This piece carries the thumb's push from a pen's button to the ratchet of its latch. Datum: its front end at rest; plus is rearward.

- Motion: 7 mm forward and back, about 5 N, without turning.
- Acetal latch sleeve: bore 4.92 mm at its tightest, with four slots, 30° wide, whose rear ends at 4.4 stop the plunger.
- Ratchet, ahead: eight saw teeth, 1.2 mm high, sloping 0.035 mm a degree. The plunger's teeth must meet them 21° out of mesh and turn them.
- The ratchet's tail is a 1.4 mm stem with a knob 2.4 mm across and 1.2 long. The knob's front face ranges from 3.7 to 11.9. The ratchet must hang by it when the pen is open.
- Button: its front face is at 31.4, with a 3.7 mm eye, 5 mm long, and a 4.7 mm wide space behind. The button is pushed on from the rear, stays on, and can turn.
- A spring, 6 mm inside, surrounds the rear part.
- 20,000 a year.

The ratchet's knob cannot pass a closed throat from the front, so the plunger is open along one side. The stem drops into a 1.7 mm channel and the knob into a 2.7 mm room behind it, which reaches 13.5 mm deep.

ABS is moulded in plates that part along the axis, with a slide for the front teeth. It runs against the sleeve's acetal, an unlike pair. The body is 4.7 mm across, 0.22 mm free in the tightest bore. Two opposite guides, 6.8 mm across and 20° wide, ride in the slots from 1.4 to 4.4 mm.

Behind the body, crossed ribs 1.8 mm thick replace a solid shank and stay inside the spring. The shank ends in a round shoulder that takes the push.

Two prongs snap through the button's eye. Their barbs measure 4.4 mm and are 1.8 mm wide, so each prong bends 0.39 mm before the barb's corners pass: 1.5 × 1.1 × 0.39 / 5.2² = 2.4 % strain, once. The barbs' outer edges are round, like the eye, so the button can turn.

CAD program (build123d, mm):

```python
"""Plunger."""

from build123d import *

LENGTH = 145
PEN_D = 10
EDGE = 0.1
RETRACT, OVERTRAVEL = 5, 2
STROKE = RETRACT + OVERTRAVEL
CLIP_T = 0.8
CLIP_BEND = 1.2  # inside radius of the pen's clip, whose bed in the button sets the eye's length
CLIP_HEEL = CLIP_BEND + CLIP_T
TONGUE_L = 7
HEAD_L = 1
SHELL_L = 26
PLUG_AT = LENGTH - HEAD_L
SHELL_AT = PLUG_AT - SHELL_L
PLUG_L, BED_L = 10.2, TONGUE_L + CLIP_HEEL + 0.2
BOSS_L = 4
PRONG_D = 3.5
PRONG_GAP = 1.3
BARB_D, BARB_TIP_D, BARB_L = 4.4, 3.1, 1.5
PRONG_L = PLUG_L + BOSS_L - BED_L + 0.2
SEAT_D = 7.5
LIP_L = 2.5
LIP_AT = SHELL_AT - STROKE - LIP_L
TEETH, LUGS, GUIDES = 8, 4, 2
STEP = 360 / TEETH
LEAD = 0.035  # mm a degree
RAMP_H, TOOTH_H, FLANK_ANGLE = 1.35, 1.2, 36
GUIDES_ANGLE = 20
FIRST_TURN = 21
SLEEVE_L = 19.5
PLUNGER_D, PLUNGER_L, PLUNGER_BORE, PLUNGER_DEPTH = 4.7, 14.7, 2.7, 13.5  # runs free where the press fit closes the sleeve's bore
GUIDES_D, GUIDES_FROM, GUIDES_L, SHANK_W, SHANK_RIB, SHOULDER_L = 6.8, 1.4, 3, 4.3, 1.8, 1.2
RATCHET_L = 12.5
LUG_L = 9
SLEEVE_AT = LIP_AT - SLEEVE_L
RATCHET_AT = SLEEVE_AT + RAMP_H - LUG_L
PLUNGER_AT = RATCHET_AT + RATCHET_L - 2 * TOOTH_H + (FLANK_ANGLE + FIRST_TURN) * LEAD + RETRACT
SHANK_L = PLUG_AT - PLUG_L - BOSS_L - PLUNGER_AT - PLUNGER_L
THROAT_D, THROAT_FROM, THROAT_TO = 1.7, 2.2, 3.7
ON_BASE = (Align.CENTER, Align.CENTER, Align.MIN)


def star(diameter, angle, count=LUGS):
    """Sectors: the outline of the guides."""
    with BuildSketch() as outline:
        with BuildLine():
            rim = CenterArc((0, 0), diameter / 2, -angle / 2, angle)
            Polyline(rim @ 1, (rim @ 1) * 0.5, (rim @ 0) * 0.5, rim @ 0)
        sector = make_face(mode=Mode.PRIVATE)
        with PolarLocations(0, count):
            add(sector)
    return outline.sketch


def channel(width, start, length):
    """A round-bottomed hollow on the axis, open toward +Y."""
    with BuildPart() as hollow:
        with BuildSketch(Plane.XY.offset(start)):
            SlotCenterPoint((0, PEN_D / 2), (0, 0), width)
        extrude(amount=length)
    return hollow.part


def ramp(stations, base):
    """What lies between z = base and a cam face that winds through stations of (angle, z)."""
    with BuildPart() as wedge:
        for angle, z in stations:
            with BuildSketch(Plane.XZ.rotated((0, 0, angle))):
                with Locations((1, (z + base) / 2)):
                    Rectangle(SEAT_D / 2, abs(z - base), align=(Align.MIN, Align.CENTER))
        loft(ruled=True)
    return wedge.part


def tooth_gap(root, way):
    """The gap between two saw teeth, open toward +Z (way 1) or -Z (way -1); the long flank drives."""
    share = (TOOTH_H + EDGE / 2) / (FLANK_ANGLE * LEAD)
    top = root + way * share * FLANK_ANGLE * LEAD
    return ramp([(way * share * (FLANK_ANGLE - STEP), top), (0, root), (way * share * FLANK_ANGLE, top)], top + way)


gap, shoulder = tooth_gap(TOOTH_H, -1), PLUNGER_L + SHANK_L
with BuildPart() as plunger:
    with Locations((0, 0, shoulder)):
        Cylinder(PRONG_D / 2, PRONG_L, align=ON_BASE)
    with Locations((0, 0, shoulder + PRONG_L)):
        Cone(BARB_D / 2, BARB_TIP_D / 2, BARB_L, align=ON_BASE)
    Box(PEN_D, SHANK_RIB, LENGTH, mode=Mode.INTERSECT)
    with BuildSketch(Plane.XZ):  # the slit between the prongs
        with Locations((0, shoulder + PRONG_L - EDGE)):
            SlotOverall(2 * PRONG_L, PRONG_GAP, rotation=90)
    extrude(amount=SHANK_RIB, both=True, mode=Mode.SUBTRACT)
    with BuildSketch(Plane.XY.offset(PLUNGER_L)):  # ribbed shank
        Rectangle(SHANK_W, SHANK_RIB)
        Rectangle(SHANK_RIB, SHANK_W)
    extrude(amount=SHANK_L)
    with Locations((0, 0, shoulder - SHOULDER_L)):
        Cylinder(PLUNGER_D / 2, SHOULDER_L, align=ON_BASE)
    Cylinder(PLUNGER_D / 2, PLUNGER_L, align=ON_BASE)
    with BuildSketch(Plane.XY.offset(GUIDES_FROM)):
        add(star(GUIDES_D, GUIDES_ANGLE, GUIDES))
    extrude(amount=GUIDES_L)
    Cylinder(PLUNGER_BORE / 2, THROAT_FROM, align=ON_BASE, mode=Mode.SUBTRACT)
    add(channel(THROAT_D, 0, THROAT_TO), mode=Mode.SUBTRACT)
    add(channel(PLUNGER_BORE, THROAT_TO, PLUNGER_DEPTH - THROAT_TO), mode=Mode.SUBTRACT)  # room for the knob's travel
    with Locations((0, (SHANK_RIB + PLUNGER_D) / 2, THROAT_TO)):  # its walls end in flat lands
        Box(PEN_D, PLUNGER_D, PLUNGER_DEPTH - THROAT_TO, align=ON_BASE, mode=Mode.SUBTRACT)
    with PolarLocations(0, TEETH, FIRST_TURN + FLANK_ANGLE):
        add(gap, mode=Mode.SUBTRACT)

result = plunger.part
```
